A sliding door has a plastic window pane, 318 x 499 mm and 4 mm thick, held from the inside on eight M4 studs. With the pane's middle as datum they stand at x = 0 and ±149 and y = 0 and ±239.5, without the middle one. Under the pane lies a foam gasket, 3 mm thick, to be squeezed to 2 mm. Nuts directly on the pane would press it only at eight points, up to 240 mm apart, and could crack it. Design what goes between the nuts and the pane. The door's window openings together cover 278 x 459 mm and must stay clear. The studs are 16 mm long from the door sheet, and the nuts need 5 mm. Grinding water runs down the inside. 40 per year.

The nuts' force has to spread along the pane's whole edge. A flat one-piece border does that, laser-cut from stainless 304, since water runs over it. It needs no folding or coating.

Outside it matches the pane, 318 x 499 mm. The inner opening is 282 x 463 mm, 2 mm clear of the window openings on each side. That leaves a border 18 mm wide with the 5 mm stud holes near its middle.

It is 3 mm thick. Stiffness goes with the cube of thickness, so 1.5 mm would bend eight times as much between studs 240 mm apart. The stack also fits the studs: 2 mm of foam, 4 of pane, 3 of frame and 5 of nut make 14 of the 16 mm.

CAD program (build123d, mm):

```python
"""Front pane frame."""

from build123d import *

LIGHT_W, LIGHT_H, LIGHT_PITCH = 78, 99, (100, 120)  # one light of the window grids
DOOR_GRID = (3, 4)
PANE_LAP = 20
PANE_HOLE = 5
PANE_FRAME_T = 3
DOWN = (Align.CENTER, Align.CENTER, Align.MAX)
PZ = (0, 0, 1)


def on(points, way=PZ):
    """Places on a face, their z pointing out of it."""
    return [Location(Plane(point, z_dir=way)) for point in points]


def level(points, z=0, at=(0, 0)):
    return [(at[0] + x, at[1] + y, z) for x, y in points]


def drilled(points, way, diameter, depth, point=False):
    """Holes into the face that looks toward way; a blind one ends in the drill's point."""
    with Locations(*on(points, way)):
        Cylinder(diameter / 2, depth, align=DOWN, mode=Mode.SUBTRACT)
        if point:
            with Locations((0, 0, -depth)):
                Cone(0, diameter / 2, 0.3 * diameter, align=DOWN, mode=Mode.SUBTRACT)


def pane_size(grid):
    return tuple((count - 1) * pitch + light + 2 * PANE_LAP for count, pitch, light in zip(grid, LIGHT_PITCH, (LIGHT_W, LIGHT_H)))


def pane_studs(grid):
    width, height = pane_size(grid)
    return [(u * (width - PANE_LAP) / 2, v * (height - PANE_LAP) / 2) for u in (-1, 0, 1) for v in (-1, 0, 1) if u or v]


def pane_border(grid, thick, hole):
    width, height = pane_size(grid)
    with BuildSketch() as border:
        RectangleRounded(width, height, 5)
        RectangleRounded(width - 2 * PANE_LAP + 4, height - 2 * PANE_LAP + 4, 2, mode=Mode.SUBTRACT)
    extrude(border.sketch, -thick)
    drilled(level(pane_studs(grid)), PZ, hole, thick)


grid = DOOR_GRID

with BuildPart() as frame:  # it spreads the nuts' force along the pane's edge
    pane_border(grid, PANE_FRAME_T, PANE_HOLE)

result = frame.part
```
